A ball nut, 24 mm across, sits in a piston and must be clamped there from behind against a peak pull of 513 N. With the piston's rear end face as datum, the nut ends 0.5 mm inside it, and round the nut the piston has an M28 x 1 thread 7.5 mm deep, with a relief groove 2 mm wide beyond it. The 12 mm ball screw passes through the part and stays in place while it is tightened; behind the datum the part may stand out by 3 mm at most and must enter a rubber stop with a 30.8 mm hole. Build rate: 800 a year.

There is almost no length behind the nut, so the thread has to lie round it. That makes the ring a cup: a sleeve 7 mm deep and 24.2 mm inside slips over the nut's end, and a 3 mm floor presses on its face. The ring is 10 mm long but stands only 2.5 mm out of the piston.

It is turned from 11SMnPb30, which cuts the fine M28 x 1 thread cleanly, and blackened. Between thread root and cup about 1.3 mm of wall is left, or 103 mm²; 513 N gives 5 MPa there.

The floor's 14 mm hole clears the screw by 1 mm all round. An ordinary spanner cannot get at the ring inside the piston, so two 3 mm holes on a 19 mm circle take a tubular pin key that passes over the screw.

The part in build123d (millimetres):

```python
"""Lock ring. z = 0 is the cup's open end, 7.5 mm inside the piston's rear end face; +z points out of the piston."""

import math
from build123d import *

EDGE = 0.3
PISTON_THREAD = 28
RING_L, RING_FLANGE_T, RING_BORE, RING_CUP_D, RING_PIN_D, RING_PIN_PCD = 10, 3, 14, 24.2, 3, 19  # a cup over the nut's end
RING_CUP_L = RING_L - RING_FLANGE_T
RING_PROFILE = [(PISTON_THREAD - 1.4, 0), (PISTON_THREAD, 0.7), (PISTON_THREAD, RING_L - 0.7), (PISTON_THREAD - 1.4, RING_L)]
RING_CUP = [(RING_CUP_D + 2 * EDGE, 0), (RING_CUP_D, EDGE), (RING_CUP_D, RING_CUP_L), (RING_BORE, RING_CUP_L)]


def ring_of(pcd, count, start=0):
    """Evenly spaced places on a pitch circle."""
    angles = [math.radians(start + 360 * k / count) for k in range(count)]
    return [(pcd / 2 * math.cos(a), pcd / 2 * math.sin(a)) for a in angles]


def turned(outline, bore=0):
    """Half section between an outline and a plain bore, to revolve about z; with bore None the outline closes on itself."""
    closing = [] if bore is None else [(bore, outline[-1][1]), (bore, outline[0][1])]
    with BuildSketch(Plane.XZ) as section:
        with BuildLine():
            Polyline(*[(d / 2, z) for d, z in [*outline, *closing]], close=True)
        make_face()
    return section.sketch


with BuildPart() as ring:
    revolve(turned(RING_PROFILE, RING_BORE), Axis.Z)
    revolve(turned(RING_CUP), Axis.Z, mode=Mode.SUBTRACT)
    with Locations(*ring_of(RING_PIN_PCD, 2)):  # for a tubular pin key, which passes over the screw
        Hole(RING_PIN_D / 2)

result = ring.part
```
